This is the middle layer of a piezoelectric bender that flaps a 60 mg robot's wings at up to 110 Hz.

Lengths run from the front of the clamped base, along the centreline. The base reaches 0.9 mm back, in seats with slots 4.03 mm wide. On each face of the layer lies a ceramic plate, 0.11 mm thick: 3.9 mm wide at the base, tapering to 0.7 mm at 9.2 mm, then straight to 10.2 mm. From there to 12.1 mm a ply 0.11 mm thick butts against each ceramic, and an outer ply 0.06 mm thick laps over ceramic and ply from 8.6 mm to 12.1 mm; these plies are phenolic laminate, 0.7 mm wide. A link with an opening 0.73 mm wide grips the bender's tip at 11.7 mm and moves 0.41 mm each way.

The 260 V signal comes from above, down a column of conductive epoxy 0.2 mm across, 0.5 mm right of centre and 0.62 mm behind the base's front. It must reach the inner electrodes on both faces. We build 20 benders a year.

The layer has to carry both ceramics, reach the link and let the signal through. It is laser-cut from 0.04 mm phenolic laminate: first the hole, then the outline.

The outline follows the ceramic, 3.9 mm at the base and 0.7 mm from 9.2 mm on, because wider sheet would add mass without driving anything. It runs on to 12.1 mm, 0.4 mm past the middle of the link, and so ties the tip to the bending part in one piece.

It is thin because the ceramic does the work and the core only holds the two plates apart and together. Past the ceramic, the tip's plies take the bending. The core alone would break there: the link's 0.07 N, 1.5 mm from the ceramic's end, would put 0.07 × 1.5 / (0.7 × 0.04² / 6) = 560 MPa on it, and the laminate bears 100 MPa.

Phenolic insulates, so the core can't be the electrode itself. A 0.2 mm hole at the epoxy column takes the signal to the lower face, and a thin silver track on each face leads it forward to the ceramic.

The part in CadQuery (millimetres):

```python
"""Core. Middle layer, from the tail to the tip."""

import cadquery as cq

ACTUATOR_L = 13.0
BASE_W, TIP_W = 3.9, 0.7
TAPER_END_Y = 9.2
TIP_END_Y = 12.1
CLAMP_L = ACTUATOR_L - TIP_END_Y  # the base, with a seat at each end
CORE_T = 0.04
VIA, VIA_D = (0.5, -0.62), 0.2  # takes the signal down through the base


def mirrored(*half):
    """The corners of a whole outline from those of its right half."""
    return [*half, *[(-x, y) for x, y in reversed(half)]]


result = (
    cq.Workplane("XY")
    .polyline(mirrored((BASE_W / 2, -CLAMP_L), (BASE_W / 2, 0),
                       (TIP_W / 2, TAPER_END_Y), (TIP_W / 2, TIP_END_Y)))
    .close()
    .pushPoints([VIA])
    .circle(VIA_D / 2)
    .extrude(CORE_T)
)
```
